Your bar is the lower one of two parallel bars in a robot's forearm; together they keep the hand upright. One a year, and light, since the elbow motor lifts it.

Measure from the elbow pivot along the bar. The pivots are at 0 and 432. Each has two plastic bushes, 8 mm outside with a 12 mm flange 0.5 thick, pressed in from either side, and the pivot's shoulders stand 11.2 mm apart. At 216 a brace is attached from one side: its 6 mm spigot enters on the near side, and an M4 bolt comes through from the far side. Another bar turns in the same plane about a pivot 19.2 mm from your elbow pivot, and its end reaches 7 mm past that pivot. That bar is 12 mm high, and when it swings furthest toward yours its centre line passes 15.7 mm from your elbow pivot.

The bar pushes or pulls with about 11 N. A 5 mm cable will be tied along it.

Eleven newtons is nothing for a metal bar, so weight and the bushes set the section. I use 6063 aluminium box tube, 10 x 12 mm with 1.5 mm walls, which comes to about 70 g.

The 10 mm width plus two bush flanges leaves 0.2 mm of play between the pivot's shoulders. The 12 mm height backs nearly the full flange and keeps 2 mm of metal above and below each 8 mm hole.

The tube is sawn to 446 mm, and all holes are drilled and reamed in one jig, because the hand's angle depends on the 432 mm spacing. The ends are rounded to 7 mm about the pivots, which leaves 5.2 mm to the neighbouring bar's end and, when that bar swings furthest this way, 2.7 mm to its side (15.7 - 6 - 7); square corners would leave 3 and less than 0.5.

At 216 mm the hole is 6 mm in one wall and 4.2 mm in the other, so the brace's bolt pulls against a single wall and doesn't crush the tube.

The part in CadQuery (millimetres):

```python
"""Forearm guide."""

import cadquery as cq

LEAD = 0.5
LINK_L = 432
BAR_W = 10
GUIDE_H = 12
BAR_WALL = 1.5
GUIDE_NOSE = 7
CROSS_AT = LINK_L / 2
BUSH_D = 8
PIVOT_BOLT = 4.2
LINK_BORE = 6


def arm_bar(high, tail, nose, holes, collar=False):
    """A box tube along x, from one pivot to the next, with holes of (x, diameter) across it."""
    length = tail + LINK_L + nose
    section = cq.Workplane("YZ", origin=(-tail, 0, 0))
    bar = section.rect(high, BAR_W).extrude(length).edges("|X").fillet(LEAD)
    bar = bar.cut(section.rect(high - 2 * BAR_WALL, BAR_W - 2 * BAR_WALL).extrude(length))
    for x, diameter in holes:
        bar = bar.cut(cq.Workplane("XY").center(x, 0).circle(diameter / 2).extrude(BAR_W, both=True))
    if collar:
        cross = cq.Workplane("XY").center(CROSS_AT, 0)
        bar = bar.cut(cross.circle(PIVOT_BOLT / 2).extrude(BAR_W, both=True))
        bar = bar.cut(cross.circle(LINK_BORE / 2).extrude(-BAR_W))
    return bar


GUIDE_HOLES = [(0, BUSH_D), (LINK_L, BUSH_D)]
collar = True

tube = arm_bar(GUIDE_H, GUIDE_NOSE, GUIDE_NOSE, GUIDE_HOLES, collar)
bar = tube.intersect(
    cq.Workplane("XY")
    .center(LINK_L / 2, 0)
    .slot2D(LINK_L + 2 * GUIDE_NOSE, 2 * GUIDE_NOSE)
    .extrude(BAR_W, both=True)
)

result = bar
```
